- Carries a robot forearm and turns it about its length, with cables passing through.
- Datum: the reducer's output face; forward is positive.
- Reducer: 30 mm recess, 3 mm deep; eight M4 on a 54 circle. The housing bore round it is 70.
- Ball bearing, 45 mm bore, from 77 to 93; the shaft turns under a load that keeps its direction. A seal lip runs at about 97.
- Forearm: 45 mm socket from 105 to 113, seven M6 on a 34 circle and a 5 mm dowel in the eighth place.
- Two flat cables wind round the shaft between radii 18 and 34. They enter it through a 48 × 12 mm grommet centred at 37 and go on forward as two 6 mm leads.
- Peaks: 74 N m of torque, 330 N m of bending.
- Greased bearing, dry cables. One per robot, 300 a year.

The cables leave 36 mm for the waist, which must also pass leads and take a slot. Steel is needed, so the shaft is turned from C45, 34 mm across at the waist, with a 20 mm bore.

The slot, 48 × 12 mm through one wall, is the weak place. Taken as an open tube with 7 mm walls, 74 N m gives about 60 MPa of shear. If all 330 N m of bending reached it, that would add about 150 MPa, still well under yield.

The rear flange is 65 mm across and 12 thick, clear of the housing, with its screw heads sunk away from the cables. The journal is ground to 45 k6: the shaft turns under its load, so the inner ring must be tight or it creeps. The same ground surface serves the seal. Ahead of it the diameter drops to 44.96 to enter the forearm's socket. There the wall is 12.5 mm and holds the seven M6 threads, 15.5 mm deep.

CAD program (FreeCAD, mm):

```python
"""J4 shaft, along X. The datum, the reducer's output face, lies at x = 109 (J4_OUTPUT); forward is +X."""

import math
import FreeCAD as App
import Part
from FreeCAD import Vector


def polar(r, angle):
    return r * math.cos(math.radians(angle)), r * math.sin(math.radians(angle))


def circle_of(count, across):
    """A screw circle that straddles the axes."""
    return [polar(across / 2, 360 * (k + 0.5) / count) for k in range(count)]


PITCH = {3: 0.5, 4: 0.7, 5: 0.8, 6: 1, 8: 1.25, 10: 1.5, 12: 1.5}  # M12 is fine, for glands and fittings
TAP_DRILL = {3: 2.5, 4: 3.3, 5: 4.2, 6: 5, 8: 6.8, 10: 8.5, 12: 10.5}
CLEAR = {3: 3.4, 4: 4.5, 5: 5.5, 6: 6.6, 8: 9, 10: 11, 12: 13.5}
FIT = 0.04  # play of a pilot in its bore, taken off the pilot
K6 = {8: 0.006, 17: 0.006, 45: 0.01}  # oversize of a journal that turns under its load, the middle of k6; its bearing has C3 clearance
LEAD = 0.5  # lead-in chamfer
DOWEL = 5
POINT = 140  # drill point

WAVE_OUTPUT_CIRCLE = 54
WAVE_LENGTH = 33
WAVE_RECESS = 30
J4_MOTOR, J4_PLATE = 62, 14
J4_OUTPUT = J4_MOTOR + J4_PLATE + WAVE_LENGTH
SLEEVE_FRONT = 212
J4_BEARING = 186
JOURNAL, SHAFT_WAIST, SHAFT_BORE, SHAFT_END, SHAFT_FLANGE = 45, 34, 20, 222, 65
BEARING_6009 = (JOURNAL, 75, 16)
SHAFT_SLOT = (146, 48, 12)  # middle, length, width
SHAFT_HOLES = circle_of(8, WAVE_OUTPUT_CIRCLE)
SHAFT_HOLES_DEPTH = 12
SHAFT_HOLES_SINK = (8, 4.5)  # the heads lie sunk, away from the cables
SHAFT_CIRCLE = 34
SHAFT_TAPS = [polar(SHAFT_CIRCLE / 2, 45 * k) for k in range(1, 8)]
SHAFT_TAPS_M, SHAFT_TAPS_DEPTH = 6, 15.5
SHAFT_DOWEL = [(SHAFT_CIRCLE / 2, 0)]
SHAFT_DOWEL_DEPTH = 9


def slot(x, length, width, height):
    """A slot along X, extruded upwards from the shaft's axis."""
    a, r = (length - width) / 2, width / 2
    wire = Part.Wire([
        Part.makeLine(Vector(x - a, -r, 0), Vector(x + a, -r, 0)),
        Part.Arc(Vector(x + a, -r, 0), Vector(x + a + r, 0, 0), Vector(x + a, r, 0)).toShape(),
        Part.makeLine(Vector(x + a, r, 0), Vector(x - a, r, 0)),
        Part.Arc(Vector(x - a, r, 0), Vector(x - a - r, 0, 0), Vector(x - a, -r, 0)).toShape(),
    ])
    return Part.Face(wire).extrude(Vector(0, 0, height))


def spun(origin, *profile):
    """Revolves a profile of (radius, height) about an axis along X."""
    points = [origin + Vector(h, r, 0) for r, h in profile]
    return Part.Face(Part.makePolygon(points + points[:1])).revolve(origin, Vector(1, 0, 0), 360)


def drill(x, spots, *profile):
    """Cutters that go in against +X."""
    return [spun(Vector(x, y, z), (0, 0.5), *profile) for y, z in spots]


def tip(d):
    return d / 2 / math.tan(math.radians(POINT / 2))


def broken(*profile):
    """A profile whose corners (r, h, size) are chamfered."""
    out = []
    for before, corner, after in zip(profile[-1:] + profile[:-1], profile, profile[1:] + profile[:1]):
        here = Vector(corner[0], corner[1], 0)
        ends = [here]
        if len(corner) == 3:
            ends = [here + (Vector(other[0], other[1], 0) - here).normalize() * corner[2] for other in (before, after)]
        out += [(round(v.x, 3), round(v.y, 3)) for v in ends]
    return out


def pilot(d):
    return (d - FIT) / 2


def journal_of(bearing):
    return (bearing[0] + K6[bearing[0]]) / 2


SHAFT_TURNED = broken(
    (SHAFT_BORE / 2, J4_OUTPUT - 2, LEAD),
    (pilot(WAVE_RECESS), J4_OUTPUT - 2, LEAD),
    (pilot(WAVE_RECESS), J4_OUTPUT),
    (SHAFT_FLANGE / 2, J4_OUTPUT, LEAD),
    (SHAFT_FLANGE / 2, J4_OUTPUT + SHAFT_HOLES_DEPTH),
    (SHAFT_WAIST / 2, J4_OUTPUT + SHAFT_HOLES_DEPTH),
    (SHAFT_WAIST / 2, J4_BEARING - 2),
    (journal_of(BEARING_6009), J4_BEARING - 2),
    (journal_of(BEARING_6009), SLEEVE_FRONT),
    (pilot(JOURNAL), SLEEVE_FRONT + 1),
    (pilot(JOURNAL), SHAFT_END, 1),
    (SHAFT_BORE / 2, SHAFT_END, LEAD),
)

x, length, width = SHAFT_SLOT
shaft = spun(Vector(0, 0, 0), *SHAFT_TURNED)
shaft = shaft.cut(slot(x, length, width, JOURNAL))

# clearance holes through the flange, counterbored
d = CLEAR[4]
sink, sunk = SHAFT_HOLES_SINK
cutters = drill(J4_OUTPUT + SHAFT_HOLES_DEPTH, SHAFT_HOLES,
                (sink / 2, 0.5), (sink / 2, -sunk), (d / 2, -sunk),
                (d / 2, -SHAFT_HOLES_DEPTH - 0.5), (0, -SHAFT_HOLES_DEPTH - 0.5))

# tapped holes in the front end
m, d = SHAFT_TAPS_M, TAP_DRILL[SHAFT_TAPS_M]
drilled = SHAFT_TAPS_DEPTH + 3 * PITCH[m]
cutters += drill(SHAFT_END, SHAFT_TAPS,
                 (m / 2, 0.5), (m / 2, -SHAFT_TAPS_DEPTH), (d / 2, -SHAFT_TAPS_DEPTH),
                 (d / 2, -drilled), (0, -drilled - tip(d)))

# reamed dowel hole
cutters += drill(SHAFT_END, SHAFT_DOWEL,
                 (DOWEL / 2, 0.5), (DOWEL / 2, -SHAFT_DOWEL_DEPTH), (0, -SHAFT_DOWEL_DEPTH - tip(DOWEL)))

result = shaft.cut(cutters)
Part.show(result)
```
